For the neck of a toy puppy we need a dog's collar that hides the joint between neck and body. Measure up the neck from the flat seat on the body.
- The neck is a round post, 17.4 mm across, up to a shoulder at 7.6 mm; above that it is 19 mm.
- The post has a key on its rear side, 2 mm wide and 0.6 mm high, from 4.6 to 7.6 mm up.
- The collar comes on from below, before the post is put in the body.
- It must not turn, rattle loose or come off in a child's hand.
- Glossy black, wider than it is long, like a collar under a big head.
- Make 100,000 a year.

Seat and shoulder are 7.6 mm apart, so a ring of that height is trapped between them and needs no fastener. Its 17.55 mm bore slides over the post but can't pass the 19 mm part above the shoulder.

A slot 2.1 mm wide takes the key, which keeps the oval shape square to the dog. It runs right through the collar's 1.5 mm thick top, which alone touches the post, because the collar comes on from below.

The outside flares from 21.2 mm at the top to an oval of 29 × 32 mm on the body, so it covers the opening round the neck. A solid ring of that shape would sink and waste plastic. It is therefore a hollow bell, open at the bottom. Its walls are 1.5 mm thick measured level, and about 1.1 mm square to the skin where it flares most. That shape leaves a simple two-part mould, and ABS gives the gloss.

At the front the body's flat seat ends about 12.4 mm from the neck's middle, and the bell's wall begins at 13 mm. A slit of about 0.6 mm therefore shows there from below, but the joint itself stays hidden.

The part in FreeCAD (millimetres):

```python
"""Collar. A hollow bell, z up the neck, trapped between the post's shoulder and the torso's deck.

The deck is the flat seat on the body, at z = -18; x points to the dog's rear.
"""

import FreeCAD as App
import Part
from FreeCAD import Vector

WALL = 1.5  # of the bell, measured level, and of its top
GAP = 0.15  # play of the bore on the post, on the diameter
DECK = -18
COLLAR = [(DECK, 14.5, 16), (-16, 14.2, 15.4), (-13, 12.7, 13.2), (-10.4, 10.6, 10.6)]
NECK_FOOT_D = 17.4
COLLAR_KEY_W, COLLAR_KEY_H = 2, 0.6


def bell(rings, wall):
    wires = []
    for up, length, width in rings:
        ellipse = Part.Ellipse(Vector(0, width - wall + 0.01, up), Vector(-(length - wall), 0, up), Vector(0, 0, up))
        wires.append(Part.Wire([ellipse.toShape()]))
    return Part.makeLoft(wires, True, False, False, 8)


top = COLLAR[-1][0] - WALL
hollow = bell(COLLAR, WALL).cut(Part.makeBox(40, 40, -top, Vector(-20, -20, top)))

bore = Part.makeCylinder((NECK_FOOT_D + GAP) / 2, -DECK, Vector(0, 0, DECK))
key_w = COLLAR_KEY_W + 0.1
key = Part.makeBox(NECK_FOOT_D / 2 + COLLAR_KEY_H + 0.1, key_w, -DECK, Vector(0, -key_w / 2, DECK))

collar = bell(COLLAR, 0).cut(hollow).cut(bore).cut(key)

result = collar
Part.show(result)
```
